The swivel spout of a bath mixer hangs from this part, which must also let it turn freely. Work downward from the underside of the fixed nipple's flange.

- Nipple: the flange is 28 mm across. Below it is a 2 mm relief, then a male M24 x 1 thread down to 13 mm.
- Spout: a 17.9 mm spigot rises through your part into the nipple. A split ring in its groove, 21 mm across, has its underside at 16.2 mm and must rest on your part.
- The spout's top face, 28 mm across, is at 19 mm and must not rub.

The load is 100 N from a hand, plus 250 N if the outlet blocks at 10 bar: 350 N downward. The nipple takes the bending. The part is visible and wet, and is removed by spanner to change the spout's seals. 30,000 a year are needed.

The part is a sleeve with an inward lip. I turn it from stainless 304 tube and brush it, so it needs no plating under the spanner. The outside is 28 mm, flush with flange and spout, and leaves 2 mm of wall beside the M24 thread.

It butts against the flange and is 18.5 mm long, so 0.5 mm stays open above the spout. The lip fills 2.3 mm below the split ring. Its 18.4 mm hole clears the spigot by about 0.2 mm all round and leaves the ring a ledge 1.3 mm wide. At 350 N that is pressed with under 5 MPa.

The thread stops 1.7 mm short of the lip, which gives the threading tool room to run out. Two flats, 26 mm apart and 3.5 mm high, are milled at the bottom, below the thread, where the wall can spare the metal. Between the collar's shoulder and the spout there is only 4 mm of room, too little for an ordinary 26 mm spanner, so a flat one of 3 mm steel must be supplied with the mixer.

CAD program (OpenSCAD, mm):

```openscad
/*
Spout collar. z = 0 is its lower end and z points up; the underside of the nipple's flange is at z = 18.5.

SPOUT_Z and COLLAR_Z are heights from the top of the mixer's block, 87 mm above that underside.
*/

$fn = 96;

FINE = 1;
BLOCK_H = 85;
SPOUT_Z = -106;
SPOUT_W = 28;
SPIGOT_D = 18;
SPLIT_Z = 2.8;
SWIVEL_FLANGE = 2;
COLLAR_THREAD = 24;
COLLAR_H = 18.5;
COLLAR_AF = 26;
FLATS_H = 3.5;
COLLAR_Z = -BLOCK_H - SWIVEL_FLANGE - COLLAR_H;
COLLAR_LIP = SPOUT_Z + SPLIT_Z - COLLAR_Z;
CHAMFER = 0.4;
EPS = 0.01;

// Two spanner flats that face x.
module flats(af, z0, z1) {
    for (x = [-af, af])
        translate([x - af / 2, -af, z0])
            cube([af, 2 * af, z1 - z0]);
}

// A bore from z0 up through the top of the collar.
module bore(d, z0) {
    translate([0, 0, z0])
        cylinder(d = d, h = COLLAR_H - z0 + EPS);
}

module collar() {
    difference() {
        rotate_extrude()
            polygon([
                [0, 0],
                [SPOUT_W / 2 - CHAMFER, 0],
                [SPOUT_W / 2, CHAMFER],
                [SPOUT_W / 2, COLLAR_H],
                [0, COLLAR_H]
            ]);
        bore(SPIGOT_D + 0.4, -EPS);
        bore(COLLAR_THREAD - FINE, COLLAR_LIP);
        bore(COLLAR_THREAD, COLLAR_LIP + 1.7);
        flats(COLLAR_AF, -EPS, FLATS_H);
    }
}

collar();
```
